Between the servo motor's pinion and the worm line's gear there is a gap to bridge. The pinion has 24 teeth, the driven gear 48, both module 1.5 at 20°. Your axis lies 45 from the pinion's and 63 from the driven gear's. Along it, from the common left face of both gears, the pinion's teeth fill 0 to 16 and the driven gear 0 to 14. Behind its teeth the pinion has a hub, 32 across, that runs on to 27. You turn on a fixed pin, 12 across from 0 to 16. There a collar 16 across begins, and the case's wall stands at 19. The room round you is 62 across. Speed is 2000 rpm in oil splash, for years, with light cuts that reverse the load. The motor's peak of 7.2 N m puts 400 N on each mesh. One per table, 40 a year.

Both centre distances call for 36 teeth: 1.5 × (24 + 36) / 2 = 45 and 1.5 × (48 + 36) / 2 = 63. The gear is then 57 across its tips, 2.5 clear of the room.

The two meshes load the pin with 2 × 400 / cos 20° = 850 N at most, so I fit two 6001 bearings side by side. They fill the 16 of pin. The outer rings turn with the gear and must not creep, so their seat is 27.98, or 0.02 tight.

A lip 1.5 thick, bored 24, stops the outer rings and clears collar and inner rings. It makes the gear 17.5 wide, 1.5 short of the wall. Beyond 16 the teeth pass the pinion's hub, with 45 - 57 / 2 - 32 / 2 = 0.5 between them. An undercut at the seat's floor lets the grinding wheel run out.

The material is 42CrMo4, turned, hobbed and nitrided for wear. Over the narrowest face, 14, the load is only 400 / (14 × 1.5) = 19 MPa before the tooth-form factor.

CAD program (build123d, mm):

```python
"""Idler gear."""

import math
from build123d import *

UP = (0, 0, 1)
BELOW = (Align.CENTER, Align.CENTER, Align.MAX)
N7 = 0.02
SHOULDER_R = 0.6
EDGE = 0.5
GEAR_BEARING = (12, 28, 8)
PRESSURE_ANGLE = 20
GEAR_MODULE = 1.5
IDLER_TEETH = 36
GEAR_BACKLASH = 0.03
IDLER_LIP = 1.5
IDLER_LIP_D = 24
IDLER_RELIEF_D, IDLER_RELIEF_L = 28.6, 2.5  # undercut at the floor of the bearing seat
FLIP = Rot(180, 0, 0)


def outline(points, plane=Plane.XY, radius=0):
    """A closed sketch of straight lines."""
    with BuildSketch(plane) as sketch:
        with BuildLine():
            Polyline(*points, close=True)
        make_face()
        if radius:
            fillet(sketch.vertices(), radius)
    return sketch.sketch


def rims(part, *circles):
    """The round edges about the z axis with these (diameter, z)."""
    return [e for e in part.edges().filter_by(GeomType.CIRCLE) if any(abs(e.radius - d / 2) < 1e-3 and (e.arc_center - Vector(0, 0, z)).length < 1e-3 for d, z in circles)]


def drill(places, diameter, depth):
    with Locations(*places):
        Cylinder(diameter / 2, depth, align=BELOW, mode=Mode.SUBTRACT)


def lead_in(places, diameter, length, angle=45):
    with Locations(*places):
        Cone(diameter / 2, diameter / 2 + length * math.tan(math.radians(angle)), length, align=BELOW, mode=Mode.SUBTRACT)


def gear_outline(module, teeth, backlash):
    """Involute teeth, 2.25 modules deep; one points along x."""
    pitch_r = module * teeth / 2
    base_r, root_r, tip_r = pitch_r * math.cos(math.radians(PRESSURE_ANGLE)), pitch_r - 1.25 * module, pitch_r + module
    low_r = max(base_r, root_r)
    radii = [low_r + (tip_r - low_r) * share for share in (0, 0.1, 0.3, 0.6, 1)]

    def involute(r):
        angle = math.acos(min(base_r / r, 1))
        return math.tan(angle) - angle

    def point(r, tooth, side):
        half = math.pi / (2 * teeth) - backlash / (2 * pitch_r) + involute(pitch_r) - involute(r)
        angle = math.radians(360 * tooth / teeth) + side * half
        return r * math.cos(angle), r * math.sin(angle)

    with BuildSketch() as sketch:
        with BuildLine():
            for k in range(teeth):
                for side in (-1, 1):
                    Spline(*[point(r, k, side) for r in radii])
                    if base_r > root_r:
                        Line(point(root_r, k, side), point(base_r, k, side))
                RadiusArc(point(tip_r, k, -1), point(tip_r, k, 1), -tip_r)
                RadiusArc(point(root_r, k, 1), point(root_r, k + 1, -1), -root_r)
        make_face()
    return sketch.sketch


IDLER_SEAT_D, IDLER_SEAT_L = GEAR_BEARING[1] - N7, 2 * GEAR_BEARING[2]  # two bearings 6001
IDLER_RELIEF = [(IDLER_SEAT_D, IDLER_SEAT_L - IDLER_RELIEF_L), (IDLER_RELIEF_D, IDLER_SEAT_L - IDLER_RELIEF_L / 2), (IDLER_RELIEF_D, IDLER_SEAT_L), (IDLER_SEAT_D, IDLER_SEAT_L)]

with BuildPart() as gear:
    extrude(gear_outline(GEAR_MODULE, IDLER_TEETH, GEAR_BACKLASH), IDLER_SEAT_L + IDLER_LIP, dir=UP)
    Hole(IDLER_LIP_D / 2)
    drill([FLIP], IDLER_SEAT_D, IDLER_SEAT_L)
    lead_in([FLIP], IDLER_SEAT_D, EDGE)
    revolve(outline([(d / 2, z) for d, z in IDLER_RELIEF], Plane.XZ), Axis.Z, mode=Mode.SUBTRACT)
    fillet(rims(gear, (IDLER_RELIEF_D, IDLER_SEAT_L)), SHOULDER_R)

result = gear.part
```
